This cover closes the cable box on the side of a robot's turning column.

Coordinates in mm: x forward from the turning axis, z up from the robot's feet, y sideways. The box face is at y = −168.

- Box outline (x, z): (−105, 212), (−24, 174), (62, 174), (125, 228), (125, 284), (74, 303), (−38, 303), (−38, 266), (−105, 266).
- M5 threads: (−97, 258), (−96, 217), (−29, 295), (40, 295), (116, 276), (114, 232), (76, 197).
- The box's walls are 7 mm thick, and the floor of its room is at z = 191.
- A round skirt of the column stands out past the face up to about z = 180. The face is milled only down to z = 181; below that, cast stock stands 3 mm proud.
- A welding conduit leaves rearward through an M25 gland at y = −138, z = 233. The box's rear wall is at x = −105, and the gland's nut needs about 10 mm in front of it. The conduit passes the wall through a 22 mm hole with a sealing grommet.
- A connector block hangs inside on two M4 screws at (−11, 226) and (13, 226).
- An M12 spare port at (−4, 274).
- A conduit clamp outside on two M5 screws at (64.1, 242.7) and (50.7, 230.7).
- A rubber cable gland in the box's top edge stands 1 mm proud and must be pressed home.
- IP65; 400 a year.

The conduit decides the shape. It leaves to the rear, while everything else sits on the side face. I let the cover turn the corner: one 90° bend gives a rear flange whose inner face is at x = −116, 11 mm behind the box wall, so the gland's nut has its room. The flange has a 25.2 mm hole, and the cover carries gland, connector block and port. The gland only grips the conduit; the grommet in the box's wall seals it. The cover comes right off only once the conduit is drawn out of the gland.

Sheet steel of 2 mm is stiff enough between seven screws to press the rubber gland down and hold a bead of liquid gasket. Laser and brake need no tooling. The outline follows the box, except that its lower edge stops at z = 183, 2 mm above the end of the milled face, and that the rear flange rises to z = 300.

The sloping part of the lower edge ends in a corner at (−40, 183). With that corner at (−30, 183), the sealing land would be only 1.9 mm near (−44, 191), on a stretch of 173 mm without a screw. That is too narrow to trust for IP65. At (−40, 183) the land is 5.4 mm there, and over 4 mm along the whole slope.

The clamp's screws cannot be held from inside once the cover is on. I drill two 6.4 mm holes for self-clinching M5 nuts. The other holes are plain clearance holes cut with the outline.

CAD program (CadQuery, mm):

```python
"""Turret cover. x is as in the brief, y is up (the brief's z), and z points outward from 0 on the box face."""

import math
import cadquery as cq

CLEAR = {3: 3.4, 4: 4.5, 5: 5.5, 6: 6.6, 8: 9, 10: 11, 16: 18}
SHEET_T = 2
SKIRT_Z = (159, 178)
TURRET_BOX = [(-105, 212, 10), (-24, 174, 40), (62, 174, 30), (125, 228, 30), (125, 284, 20), (74, 303, 30), (-38, 303, 8), (-38, 266, 8), (-105, 266, 10)]
TURRET_BOX_Y = -168
TURRET_BOX_SCREWS = [(-97, 258), (-96, 217), (-29, 295), (40, 295), (116, 276), (114, 232), (76, 197)]
SPARE_AT = (-4, 274)  # a blanked port in the cover
GLAND_AT = (-116, -138, 233)  # inside of the cover's flange, where the welding conduit leaves
CLAMP_HOLES = [(-9, 26), (9, 26)]
CLINCH_HOLE = 6.4  # for self-clinching nuts M5
TURRET_CLAMPS = [(40, 256, 222)]
TURRET_JUNCTION = (1, 226)
JUNCTION_HOLES = [(-12, 0), (12, 0)]


def clinch_holes(clamps):
    """The clinch holes of each conduit clamp: x along the conduit, y toward the bracket's foot."""
    holes = []
    for u, v, slope in clamps:
        c, s = math.cos(math.radians(slope)), math.sin(math.radians(slope))
        holes += [(u + x * c - y * s, v + x * s + y * c) for x, y in CLAMP_HOLES]
    return holes


def junction_holes(junction):
    return [(junction[0] + u, junction[1] + v) for u, v in JUNCTION_HOLES]


low, top = TURRET_BOX[0][1] + 3, TURRET_BOX[-1][1]
start = GLAND_AT[0] + SHEET_T  # where the bend begins
outside = GLAND_AT[0] - SHEET_T

# The web, flat on the box
corners = [(-104, low, 10), (-40, SKIRT_Z[1] + 5, 40), (68, SKIRT_Z[1] + 5, 20), *TURRET_BOX[3:8]]
web = (
    cq.Workplane("XY")
    .polyline([(start, low), *[(u, v) for u, v, _ in corners], (start, top)])
    .close()
    .extrude(SHEET_T)
)
for u, v, r in corners:
    web = web.edges(cq.selectors.NearestToPointSelector((u, v, SHEET_T / 2))).fillet(r)

for points, d in [
    (TURRET_BOX_SCREWS, CLEAR[5]),
    (junction_holes(TURRET_JUNCTION), CLEAR[4]),
    ([SPARE_AT], 12.5),
    (clinch_holes(TURRET_CLAMPS), CLINCH_HOLE),
]:
    web = web.cut(cq.Workplane("XY").pushPoints(points).circle(d / 2).extrude(SHEET_T))

# The bend round the rear end of the box, with an inside radius of SHEET_T
inner, outer = SHEET_T, 2 * SHEET_T
diagonal = math.sqrt(0.5)
bend = (
    cq.Workplane("XZ", origin=(start, low, -inner))
    .moveTo(0, inner)
    .lineTo(0, outer)
    .threePointArc((-outer * diagonal, outer * diagonal), (-outer, 0))
    .lineTo(-inner, 0)
    .threePointArc((-inner * diagonal, inner * diagonal), (0, inner))
    .close()
    .extrude(-(top - low))
)

# The flange, which carries the gland of the welding conduit
near, far = TURRET_BOX_Y + 160, TURRET_BOX_Y + 112
flange_corners = [(low, far, 5), (top + 34, far, 5), (top + 34, near, 5), (top, near, 2)]
flange = (
    cq.Workplane("YZ", origin=(outside, 0, 0))
    .polyline([(low, -inner), *[(y, z) for y, z, _ in flange_corners], (top, -inner)])
    .close()
    .extrude(SHEET_T)
)
for y, z, r in flange_corners:
    flange = flange.edges(cq.selectors.NearestToPointSelector((outside + SHEET_T / 2, y, z))).fillet(r)

gland = (
    cq.Workplane("YZ", origin=(outside, 0, 0))
    .center(GLAND_AT[2], TURRET_BOX_Y - GLAND_AT[1])
    .circle(25.2 / 2)
    .extrude(SHEET_T)
)
flange = flange.cut(gland)

result = web.union(bend).union(flange)
```
